- Ties the thin front skin of a robot's torso to the steel frame behind it, at bust height, and stops it from being pushed in.
- Datum: the middle of the front face of a steel plate on the frame. The plate is 76 mm wide and 30 mm high, with 4.5 mm holes 28 mm to either side. Screws come through it from behind.
- The skin's inside is about 90 mm ahead of the datum at the middle, and about 94 mm at 38 mm to either side.
- The skin must come off the frame for repair, and this piece may stay on the skin.
- Load: a guest's elbow, 100 N straight back.
- Two hundred are needed each year.

The job is to bridge 90 mm between a flat plate and a bust that varies from unit to unit only by forming tolerance. A solid block would be mostly wasted plastic, so this is a flat frame, 76 mm wide and 18 mm high, hollowed by a window 64 mm wide and 66 mm deep.

Two side walls of 6 mm remain. Under 100 N each carries 50 / (6 × 18) = 0.5 MPa, little for PETG. In front, 10 mm or more of material follows the skin's inside, with 0.2 mm for adhesive. Pressed in its middle, this bar bends over the 64 mm window: 100 × 64 / 4 = 1600 N mm on 18 × 10² / 6 = 300 mm³ gives 5.3 MPa, more than in the walls but still little for PETG.

The base is 14 mm deep, to take two 5 mm holes for M4 inserts, 11 mm deep, at the plate's hole positions. The screws hold the skin removably, while the bond stays closed.

It prints flat without supports, the window and the free-form front edge both lying in the layers.

The model, in CadQuery:

```python
"""Chest block. Bonded behind the bust and screwed to the chest plate.

The origin lies on the floor under the middle of the robot's drive axle; -y is forward and z is up.
The middle of the plate's front face, the brief's datum, is at (0, -19, 1100)."""

import math
import cadquery as cq
from cadquery import Vector

LEFT, RIGHT = 1, -1
SIDES = (LEFT, RIGHT)
FACING = cq.Plane.named("XZ")  # parting plane between the torso's front and back; its normal points forward
FIGURE = [
    (0, 279, 224, 277, 3.2, 0, 3), (55, 283, 228, 280, 3.2, 0, 3), (170, 257, 216, 265, 3.1, 0, 3), (350, 212, 187, 226, 2.85, 0, 3),
    (530, 174, 159, 182, 2.6, 0, 3), (700, 143, 133, 141, 2.4, 0, 3), (790, 126, 117, 119, 2.3, 0, 3), (850, 111, 103, 103, 2.3, 0, 3),
    (900, 100, 90, 87, 2.3, 0, 2), (945, 98, 85, 78, 2.3, 0, 2), (990, 106, 89, 77, 2.35, 0, 2), (1040, 118, 99, 81, 2.45, 4, 2),
    (1085, 130, 107, 85, 2.5, 12, 2), (1120, 138, 105, 86, 2.5, 13, 2), (1165, 144, 87, 81, 2.4, 4, 2), (1198, 140, 68, 69, 2.2, 0, 2),
    (1218, 121, 57, 60, 2.1, 0, 1), (1232, 94, 53, 55, 2, 0, 0), (1249, 70, 51, 52, 2, 0, 0), (1272, 55, 51, 51, 2, 0, 0),
    (1300, 51, 51, 51, 2, 0, 0), (1350, 51, 51, 51, 2, 0, 0)]
BUST_PLACE, BUST_SPREAD = 0.42, 0.33  # shares of the half width
DRESS_WALL = 2.8
BOND = 0.2  # bond line behind the skin
TORSO_BOTTOM = 910
COLLAR_Z = 1226
CHEST_Z, CHEST_BLOCK, CHEST_SCREW_X = 1100, (76, 18), 28
TUBE = 30
PLATE_T = 4


def faired(rows, count=600):
    """So many rows at even steps, on the natural cubic spline through the given ones."""
    steps = [math.dist(a[:6], b[:6]) for a, b in zip(rows, rows[1:])]
    knots, columns = [sum(steps[:k]) for k in range(len(rows))], []
    for values in zip(*rows):
        bends = [0.0] * len(rows)
        for _ in range(30):
            for k, (g, h) in enumerate(zip(steps, steps[1:]), 1):
                turn = (values[k + 1] - values[k]) / h - (values[k] - values[k - 1]) / g
                bends[k] = (6 * turn - g * bends[k - 1] - h * bends[k + 1]) / (2 * (g + h))
        column = []
        for i in range(count):
            s = knots[-1] * i / (count - 1)
            k = min(sum(knot <= s for knot in knots), len(steps)) - 1
            t = (s - knots[k]) / steps[k]
            column.append((1 - t) * values[k] + t * values[k + 1] - steps[k] ** 2 * t * (1 - t) * ((2 - t) * bends[k] + (1 + t) * bends[k + 1]) / 6)
        columns.append(column)
    return list(zip(*columns))


def bust(across):
    return sum(math.exp(-((across + s * BUST_PLACE) / BUST_SPREAD) ** 2) for s in SIDES)


def arch(row, count=25):
    """Points of one section in front of the parting plane, from seam to seam."""
    u0, v0, u1, v1, high, _, fullness, swell, draft = row
    a, b = Vector(u0, v0, 0), Vector(u1, v1, 0)
    lean, points = math.tan(math.radians(draft)) * high / ((b - a).Length / 2), []
    for k in range(count):
        cos, sin = math.cos(k * math.pi / (count - 1)), math.sin(k * math.pi / (count - 1))
        radius = (abs(cos) ** fullness + abs(sin) ** fullness) ** (-1 / fullness)
        rise = radius * sin
        across = -radius * cos * (1 - lean * rise * (1 - rise) ** 2)
        points.append((a + b) / 2 + (b - a) / 2 * across + Vector(0, 0, rise * (high + swell * bust(across))))
    return points


def slope(line, k):
    if 0 < k < len(line) - 1:
        return line[k + 1] - line[k - 1]
    return line[1] * 4 - line[0] * 3 - line[2] if k == 0 else line[-1] * 3 - line[-2] * 4 + line[-3]


def inset_arches(rows, inset):
    """The sections, moved inward along the surface's normal. The two end sections stay flat."""
    grid, out = [arch(row) for row in rows], []
    for i, line in enumerate(grid):
        square, points = Vector(0, 0, 1).cross(line[-1] - line[0]).normalized(), []
        domed = abs(slope([g[len(line) // 2] for g in grid], i).normalized().dot(square)) < 0.5
        for k, p in enumerate(line):
            along = slope([g[k] for g in grid], i)
            q = p - slope(line, k).cross(along).normalized() * inset
            if i in (0, len(grid) - 1):
                off = (q - p).dot(square)
                q = q - (square * (off + inset * (1 if i else -1)) if domed else along * (off / along.dot(square)))
            points.append(q)
        out.append(points)
    return out


def sculpted(rows, inset, past, at, count):
    """The front half of a solid lofted through rows, with a drafted skirt that runs past the parting plane."""
    rows = [rows[round(k * (len(rows) - 1) / (count - 1))] for k in range(count)]
    wires = []
    for points in inset_arches(rows, inset):
        a, b = (Vector(p.x, p.y, -0.3) for p in (points[0], points[-1]))
        out, down = (b - a).normalized() * (past * 0.07), Vector(0, 0, -past)
        rim = [b, b + out + down, a - out + down, a]
        closing = [cq.Edge.makeLine(p, q) for p, q in zip(rim, rim[1:])]
        front = cq.Edge.makeSpline([a, *points[1:-1], b], parameters=list(range(len(points))))
        wires.append(cq.Wire.assembleEdges([front, *closing]).moved(cq.Location(at)))
    return cq.Solid.makeLoft(wires)


def upright(table, low, high):
    rows = faired([(-half, z, half, z, *rest) for z, half, *rest in table])
    return [row for row in rows if low <= row[1] <= high]


def runs_past(inset):
    return 2 + 2.5 * max(inset, 0)


def trunk_body(inset):
    return sculpted(upright(FIGURE, TORSO_BOTTOM - 22, COLLAR_Z + 40), inset, runs_past(inset), FACING, 36)


LINING = DRESS_WALL + BOND

(wide, high), face = CHEST_BLOCK, -TUBE / 2 - PLATE_T

window = (
    cq.Workplane("XY", origin=(0, face - 14 - 66 / 2, CHEST_Z))
    .box(wide - 12, 66, high)
    .edges("|Z")
    .fillet(8)
)
screw_holes = (
    cq.Workplane("XZ", origin=(0, face, CHEST_Z))
    .pushPoints([(s * CHEST_SCREW_X, 0) for s in SIDES])
    .circle(5 / 2)
    .extrude(11)
)
result = (
    cq.Workplane("XY", origin=(0, face - 120 / 2, CHEST_Z))
    .box(wide, 120, high)
    .cut(window)
    .intersect(cq.Workplane(obj=trunk_body(LINING)))
    .cut(screw_holes)
)
```
